- Sits on a BMX crank spindle between the bearing and the crank arm, one on each side.
- Datum: middle of the bracket shell, measured outward along the spindle.
- Spindle: 19.05 mm.
- Bearing: outer face at 34 mm, flush with the shell. Its inner ring turns with the spindle and is about 26 mm across; the outer ring and seal stand still, out to 41 mm.
- Crank arm: flat face at 45 mm, 28 mm across.
- On the right, a steel chain wheel 3 mm thick with a 23.8 mm bore lies against the arm, from 42 to 45 mm. The spacer must centre it and back it up. The left side has no wheel but takes the same part.
- The crank's end screws clamp the row with about 15 kN.
- Spray and mud reach this place.
- 40,000 a year.

The clamp force has to reach the inner ring and nothing else. The spacer therefore starts with a 25 mm nose, just smaller than that ring and only 0.6 mm high. Behind it a 37 mm flange covers most of the seal from spray without touching it.

From the flange the body narrows as a cone to 30 mm at the chain wheel's inner face, which leaves a shoulder to back the wheel. A 23.7 mm hub then passes through the wheel's 23.8 mm bore and centres it, ending flush with the wheel at 45 mm. On the left the arm bears on this hub alone.

That is the smallest section: 15 kN on 153 mm² is 98 MPa. Aluminium 6061-T6 carries it at a third of steel's weight and doesn't rust. Every surface is round about one axis, so the part is turned from tube, then anodised. The bore is 19.15 mm and slides over the spindle.

The model, in CadQuery:

```python
"""Cone spacer."""

import cadquery as cq

CHAIN_LINE = 43.5
TOOTH_T = 3
TEETH_IN, TEETH_OUT = CHAIN_LINE - TOOTH_T / 2, CHAIN_LINE + TOOTH_T / 2
SHELL_HALF = 34
SPINDLE_D = 19.05
HAT_D = 23.8


def turned(*outline):
    """A body of revolution about z from (diameter, z) corners."""
    return (
        cq.Workplane("XZ")
        .polyline([(d / 2, z) for d, z in outline])
        .close()
        .revolve(360, (0, 0), (0, 1))
    )


bore, low = SPINDLE_D + 0.1, SHELL_HALF + 0.6

result = turned(
    (bore, SHELL_HALF),
    (25, SHELL_HALF),
    (25, low),
    (37, low),
    (37, low + 1),
    (30, TEETH_IN),
    (HAT_D - 0.1, TEETH_IN),
    (HAT_D - 0.1, TEETH_OUT),
    (bore, TEETH_OUT),
)
```
